- A small flag on a lift carriage that breaks the light beams of three fork sensors as the carriage passes at up to 500 mm/s.
- Datum: middle of the flat edge, 14 mm wide, that it is screwed to. x runs along that width toward the sensors, z up.
- The edge has two M3 threads at x −2.5, z ±6.
- At x −7 the edge ends at the face of the carriage's deck, which stands out past it from z −10 to +10.
- The forks' slots are 5 mm wide, with their middle plane 0.75 mm out from the edge's face. They are open from x 14 and end at x 23.
- With the carriage at the bottom of its 250 mm stroke, the beams lie at z −11, +4 and +261. The outer two must switch 1 mm past either end of the stroke; the middle one must be dark at the bottom.
- Cleanroom air, no load.
- Yearly need: 40.

The beams set the height. At the bottom the flag must end 1 mm above the lower beam, at z −10. At the top of the stroke it must end 1 mm below the upper one: 261 − 250 − 1 = +10. So it is 20 mm high, and it covers the middle beam at the bottom.

A flat laser-cut plate of stainless 304 does this without a bend. At 1.5 mm its middle lies exactly in the slots' plane, with 1.75 mm of air on each side. It reaches to x 20, which is 6 mm into the slot and 3 mm short of its floor. At the other end, x −7, it meets the deck's face, 27 mm long in all. The screws have 0.2 mm of play each way in their holes, so a plate cut 0.1 mm long still goes in.

Two 3.4 mm holes 12 mm apart keep it from turning. The corners have a 1 mm radius. Stainless steel needs no coating that could flake.

The model, in CadQuery:

```python
"""Sensor dog, lying flat: its height runs along y, and z = 0 is the face against the carriage."""

import cadquery as cq

BOTH = (-1, 1)
M3_CLEAR = 3.4
CHEEK_T = 14
DOG_T, DOG_H, DOG_LEN, DOG_PITCH = 1.5, 20, 27, 10

DOG_HOLES = [(-2.5, s * (DOG_PITCH / 2 + 1)) for s in BOTH]

result = (
    cq.Workplane("XY")
    .center((DOG_LEN - CHEEK_T) / 2, 0)
    .rect(DOG_LEN, DOG_H)
    .extrude(DOG_T)
    .edges("|Z")
    .fillet(1)
    .faces(">Z")
    .workplane(origin=(0, 0, DOG_T))
    .pushPoints(DOG_HOLES)
    .hole(M3_CLEAR)
)
```
